An ear-shaped housing on the left of the robot's cabin, as seen from the front, protects a small lidar and holds a lamp lens. x is outward from the cabin's middle plane, y rearward, z above the floor.

The cabin's wall lies at about x 201 to 203 here. Two screws come through it from inside, at (y -57, z 867) and (y 3, z 888), with their seats at x 212. The lidar is 42 mm in diameter, its axis along x at y -26, z 840, and it fills x 209 to 230. It scans an upright plane and must see ahead and behind. The milky lens, 78 x 19 mm with 7 mm corners as seen from the side, faces up and outward, centred near x 225, y -31, z 910. It keeps a small gate stub at the back of its upper edge.

Stay inside x 254, where the bumper meets walls first. Passing guests will brush against it. Quantity: 2,000 a year.

The housing must enclose a lidar and still let it see both ways, so a window runs right through it, about 22 mm wide and 57 mm high. That is taller than the lidar's 42 mm. Two mould slides form it, one from the front and one from the rear.

The rest is a hollow ABS moulding with a 2.5 mm wall, drawn away from the cabin. Its sides lean by 3 degrees or more, and the top leans much further, which gives the lens a face to shine up and outward. It ends at x 246, short of the limit, with 5 mm rounds where people brush past.

The open side follows the cabin's wall with a gap of 0.3 mm. Two bosses inside reach the seats at x 212 and take thread-forming screws, so the outside stays plain. A hidden notch, 8 mm long, at the lens opening takes the gate stub.

The model, in build123d:

```python
"""Left pod, as seen from the front. It is drawn as the right pod and then mirrored, so in the result outward is -x: the face at x 246 lies at -246."""

import math
from functools import cache
from build123d import *

THIN_WALL = 2.5
DRAFT = 1
RIB_DRAFT = 0.6
GLUE = 0.1  # bond line
GATE_RELIEF = (8, 0.8)  # long and deep, behind a window's edge: room for what is left of the gate of the piece in it
PILOT_D = 3.1
BOSS_D = 7.6


def polar(radius, degrees):
    return radius * math.cos(math.radians(degrees)), radius * math.sin(math.radians(degrees))


def slope(degrees):
    return math.tan(math.radians(degrees))


SKIN = [(330, 236, 236, 236, 235, 20), (400, 225, 220, 224, 155, 16), (490, 212, 203, 207, 93, 11), (580, 201, 193, 193, 60, 6), (660, 195, 190, 184, 47, 3),
        (740, 197, 192, 179, 44, 2), (820, 201, 196, 176, 44, 2), (900, 203, 200, 175, 44, 2), (985, 203, 200, 175, 44, 2)]
POD_X, POD_ROOT_X, POD_EDGE_R = 246, 195, 5
POD_FACE = [(-71, 871), (-63, 822), (-46, 798), (2, 798), (15, 826), (15, 901)]  # y, z
POD_SPREAD = (20, 12, 3, 12, 20, 58)  # of each side, from the face to the root
POD_WINDOW = (216, 238, 805, 862)  # x and z
POD_LENS = (78, 19)
POD_SCREWS, POD_SEAT_X = [(-57, 867), (3, 888)], 212
POD_LIDAR = (-26, 840)
RIGHT = (1, 0, 0)


def at_x(x):
    """The plane of (y, z) sketches; it faces +x."""
    return Plane.YZ.offset(x)


def at_y(y):
    """The plane of (x, z) sketches; it faces the front."""
    return Plane.XZ.offset(-y)


def oblong(width, height, radius=0, centre=(0, 0)):
    return [(centre[0] + i * width / 2, centre[1] + k * height / 2, radius) for i, k in ((-1, -1), (1, -1), (1, 1), (-1, 1))]


def outline(points, close=True):
    """A wire through corners (u, v) or (u, v, radius)."""
    spots, turns = [Vector(*p[:2]) for p in points], []
    for k, (spot, point) in enumerate(zip(spots, points)):
        radius = point[2] if len(point) > 2 else 0
        if radius > 0:
            back, on = (spots[k - 1] - spot).normalized(), (spots[(k + 1) % len(spots)] - spot).normalized()
            half = math.radians(back.get_angle(on)) / 2
            run = radius / math.tan(half)
            turns.append([spot + back * run, spot + (back + on).normalized() * (radius / math.sin(half) - radius), spot + on * run])
        else:
            turns.append([spot])
    edges = []
    for k, turn in enumerate(turns):
        if len(turn) > 1:
            edges.append(Edge.make_three_point_arc(*turn))
        if close or k + 1 < len(turns):
            edges.append(Edge.make_line(turn[-1], turns[(k + 1) % len(turns)][0]))
    return Wire(edges)


def grown(points, by, radii=0):
    """An anticlockwise outline with its sides moved out by one distance, or each by its own."""
    by = by if isinstance(by, (list, tuple)) else [by] * len(points)
    spots = [Vector(*p[:2]) for p in points]
    normals = [(b - a).normalized().cross(Vector(0, 0, 1)) for a, b in zip(spots, spots[1:] + spots[:1])]
    moved = []
    for k, point in enumerate(points):
        m, n = normals[k - 1], normals[k]
        turn = m.cross(n).Z
        radius = point[2] + math.copysign(1, turn) * radii if len(point) > 2 and point[2] else 0
        moved.append((point[0] + (by[k - 1] * n.Y - by[k] * m.Y) / turn, point[1] + (by[k] * m.X - by[k - 1] * n.X) / turn, radius))
    return moved


def prism(plane, points, length, draft=0, grow=0):
    """An outline, grown all round, carried along the plane's normal; it narrows by draft on the way."""
    points = grown(points, grow, grow) if grow else points
    if not draft:
        return Solid.extrude(Face(plane * outline(points)), plane.z_dir * length)
    return Solid.make_loft([plane * outline(points), plane.offset(length) * outline(grown(points, -abs(length) * slope(draft)))], True)


def peg(at, way, diameter, length, draft=0):
    """A round pin from a point along a direction, which widens by draft."""
    plane = Plane(at, z_dir=way)
    return Solid.make_cone(diameter / 2, diameter / 2 + length * slope(draft), length, plane) if draft else Solid.make_cylinder(diameter / 2, length, plane)


def one(shapes):
    """The result of a boolean as one shape."""
    solids = shapes.solids()
    return solids[0] if len(solids) == 1 else Compound(solids)


def within(shape, *limits):
    for limit in limits:
        shape = one(shape.intersect(limit))
    return shape


def bosses(tips, way, limit, diameter=BOSS_D):
    """Screw bosses that run from their tips into a wall."""
    return [within(peg(tip, way, diameter, 60, RIB_DRAFT), limit) for tip in tips]


def pilots(tips, way, limit):
    """Cored holes for thread-forming screws."""
    return [within(peg(tip, way, PILOT_D + 0.1, 32, -RIB_DRAFT), limit) for tip in tips]


def section(plane, half, front, rear, corner, crown, inset=0):
    """A rounded square of eight tangent arcs: four corners and four crowned sides."""
    deep, middle, sag = (front + rear) / 2, (rear - front) / 2, slope(crown / 2)
    x = (half - corner - sag * (deep - corner)) / (1 - sag**2)
    centre = Vector(x, deep - corner - sag * x)
    quarter = [centre + Vector(*polar(corner - inset, angle)) for angle in (crown, 45, 90 - crown)]
    back = [*quarter, Vector(0, deep - inset), *[Vector(-p.X, p.Y) for p in quarter[::-1]], Vector(inset - half, 0)]
    points = [plane.from_local_coords((p.X, p.Y + middle)) for p in back + [-p for p in back] + back[:1]]
    return Wire([Edge.make_three_point_arc(*points[k : k + 3]) for k in range(0, 16, 2)])


@cache
def skin(inset=0, forward=0):
    """The cabin, inset from its outer face."""
    return Solid.make_loft([section(Plane((0, -forward, z)), *row, inset) for z, *row in SKIN])


def pod_body(inset=0):
    depth = POD_X - POD_ROOT_X
    walls = [-inset * math.hypot(1, spread / depth) for spread in POD_SPREAD]
    rows = [at_x(x) * outline(grown(POD_FACE, [wall + spread * (POD_X - x) / depth for wall, spread in zip(walls, POD_SPREAD)])) for x in (POD_ROOT_X - inset, POD_X - inset)]
    body = Solid.make_loft(rows, True)
    return body.fillet(POD_EDGE_R - inset, [edge for edge in body.edges() if edge.center().X > POD_ROOT_X + 1])


def pod_lens_plane():
    """The middle of the lamp's window, seen from the side, on the pod's sloping top."""
    front, rear = Vector(*POD_FACE[0]), Vector(*POD_FACE[-1])
    along = (rear - front).normalized()
    centre = (front + rear) / 2 + along * 5 + Vector(-along.Y, along.X) * 24
    return Plane((POD_ROOT_X, centre.X, centre.Y), (0, along.X, along.Y), RIGHT)


def pod_lens_outline(grow=0):
    return prism(pod_lens_plane(), oblong(*POD_LENS, 7), 60, 0, grow)


def gate_relief(plane, window_height, limit):
    """A hidden notch in the middle of a window's upper edge."""
    return within(prism(plane, oblong(GATE_RELIEF[0], 2 * GATE_RELIEF[1], 0, (0, window_height / 2)), 60), limit)


def pod_window(way):
    """Half of the opening through which the pod's lidar looks ahead (-1) or behind (1)."""
    x0, x1, z0, z1 = POD_WINDOW
    return prism(at_y(POD_LIDAR[0]), oblong(x1 - x0, z1 - z0, 5, ((x0 + x1) / 2, (z0 + z1) / 2)), -way * 140, -DRAFT, -0.7)


def mirrored(shape):
    with BuildPart() as other:
        add(shape)
        mirror(about=Plane.YZ, mode=Mode.REPLACE)
    return other.part


@cache
def make_right_pod():
    tips = [(POD_SEAT_X, y, z) for y, z in POD_SCREWS]
    with BuildPart() as pod:
        add(pod_body())
        add(pod_body(THIN_WALL), mode=Mode.SUBTRACT)
        add(skin(-0.3), mode=Mode.SUBTRACT)
        add([pod_window(-1), pod_window(1), pod_lens_outline(GLUE), gate_relief(pod_lens_plane(), POD_LENS[1], pod_body(THIN_WALL / 2))], mode=Mode.SUBTRACT)
        add(bosses(tips, RIGHT, pod_body(1.8)))
        add(pilots(tips, RIGHT, pod_body(2.2)), mode=Mode.SUBTRACT)
    return pod.part


@cache
def make_left_pod():
    return mirrored(make_right_pod())


result = make_left_pod()
```
